- One half of a two-part clamp that holds a robot's upper arm to its joint. A fitter opens it on site.
- Datum: the plane where the two flanges meet, and their axis.
- Flanges: 120 mm across, 5 mm thick at the rim, with backs sloping 15°, and a 0.2 mm shim between them. Behind them are necks of 111 mm with 2 mm fillets at both ends. The shoulders beyond stand 17.5 mm to each side.
- Opposite half: pulls with four M5 x 20 screws, 61.5 mm to each side of the axis and 10.8 mm above and below the datum. Their heads seat 11 mm behind the split. Each pulls 6 kN.
- Flanks: they go together with MoS2 paste, also when the clamp is closed again on site. The force on the flanges counts on it.
- Joint loads: 1,350 N m bending and 1,050 N m twist at peak. This takes about 53 kN on the flanges.
- A 4 mm pin spanner turns the loose clamp into position.
- Outside flush with a 137 mm collar. Splashes and dust.
- Needed: 400 a year.

About 53 kN has to come from four small screws, so the half is a wedge: an internal vee with 15° flanks that draws the flanges together. It must bear on those flanks and nowhere else. The bore is therefore 112 mm over the 111 mm necks, the vee's bottom is 121 mm over the 120 mm flanges, and 1.2 mm chamfers clear the neck fillets.

It is turned as a full ring, so both flanks are true to one axis, and then halved. Each half stops 0.75 mm short of the middle; the 1.5 mm slit lets the screws keep pulling. The threads sit in this half, with 8.25 mm of engagement for each M5. 7075 suits 6 kN on such short threads, and hard anodising protects the flanks.

The band is 34.4 mm long, which leaves 0.3 mm to each shoulder. Four blind holes, 4 mm across and 1.5 deep, take the spanner. They lie in a shallow groove round the outside.

The model, in CadQuery:

```python
"""Upper front band. z = 0 is the face of the joint's housing; the flanges meet at z = 59.5."""

import math
import cadquery as cq

SHIM = 0.2  # friction shim under a hub, and between the flanges of a link
PITCH = {2.5: 0.45, 3: 0.5, 4: 0.7, 5: 0.8, 6: 1, 8: 1.25, 10: 1.5, 12: 1.75, 14: 2}
RUN_OUT = {m: 2 * pitch for m, pitch in PITCH.items()}  # thread beyond a screw's tip
CORE = {2.5: 2.05, 3: 2.5, 4: 3.3, 5: 4.2, 6: 5, 8: 6.8, 10: 8.5, 12: 10.2, 14: 12}
UPPER_BAND, UPPER_GROOVE = 137, (134, 50, 65)  # the bands, and their groove: diameter, from, to
UPPER_SHOULDER, UPPER_COLLAR, UPPER_HOLES = 42, 77, 57.5  # from the housing: where a band begins, where it ends, and its holes
BAND_HOLE = (4, 1.5)  # for the pin spanner that turns a band to its place: diameter, depth
BAND_PLAY, BAND_SLIT, BAND_ROOM = 0.3, 1.5, 0.5  # at a band's ends, between its halves, and over necks and flanges
FLANGE_TIP = 5
FLANK = 15
NECK, FLANGE, RELIEF = 111, 120, 1.2
M, SCREW, OFFSET, SPACING, SEAT = 5, 20, 61.5, 21.6, 11


def outline(corners):
    """Corners (diameter, z) or (diameter, z, chamfer) of a closed half section, as points (radius, z)."""
    plain, points = [cq.Vector(c[0] / 2, c[1]) for c in corners], []
    for k, corner in enumerate(corners):
        beside = (plain[k - 1], plain[(k + 1) % len(plain)])
        ends = [plain[k] + (p - plain[k]).normalized() * corner[2] for p in beside] if len(corner) > 2 else [plain[k]]
        points += [(p.x, p.y) for p in ends]
    return points


low, high = UPPER_SHOULDER + BAND_PLAY, UPPER_COLLAR - BAND_PLAY
seam_z = (low + high) / 2


def flank_z(diameter, side):
    """Where the collar's flank (side -1) or the ferrule's (side 1) has this diameter."""
    return seam_z + side * (SHIM / 2 + FLANGE_TIP + (FLANGE - diameter) / 2 * math.tan(math.radians(FLANK)))


# Over the necks, and at the bottom of the vee: the band bears on the flanks alone.
bore, vee = NECK + 2 * BAND_ROOM, FLANGE + 2 * BAND_ROOM
groove, start, end = UPPER_GROOVE
section = [
    (bore, low, RELIEF),
    (UPPER_BAND, low, 0.3),
    (UPPER_BAND, start),
    (groove, start),
    (groove, end),
    (UPPER_BAND, end),
    (UPPER_BAND, high, 1),
    (bore, high, RELIEF),
    (bore, flank_z(bore, 1), RELIEF),
    (vee, flank_z(vee, 1)),
    (vee, flank_z(vee, -1)),
    (bore, flank_z(bore, -1), RELIEF),
]
band = cq.Workplane("XZ").polyline(outline(section)).close().revolve(360, (0, 0, 0), (0, 1, 0))

# The front half, up to the slit
slit = cq.Workplane("XZ", origin=(0, -BAND_SLIT / 2, seam_z))
band = band.intersect(slit.rect(2 * UPPER_BAND, UPPER_BAND).extrude(UPPER_BAND))

# Blind threads, drilled three pitches deeper
thread = round(SCREW - SEAT - BAND_SLIT / 2 + RUN_OUT[M], 1)
for diameter, depth in ((M, thread), (CORE[M], thread + 3 * PITCH[M])):
    band = band.cut(slit.rarray(2 * OFFSET, SPACING, 2, 2).circle(diameter / 2).extrude(depth))

# Holes for the pin spanner, in the groove
diameter, depth = BAND_HOLE
pin = cq.Workplane("YZ", origin=(groove / 2 - depth, 0, UPPER_HOLES)).circle(diameter / 2).extrude(2 * depth)
for angle in (22.5, 67.5, 112.5, 157.5):  # from the slit
    band = band.cut(pin.rotate((0, 0, 0), (0, 0, 1), -angle))

result = band
```
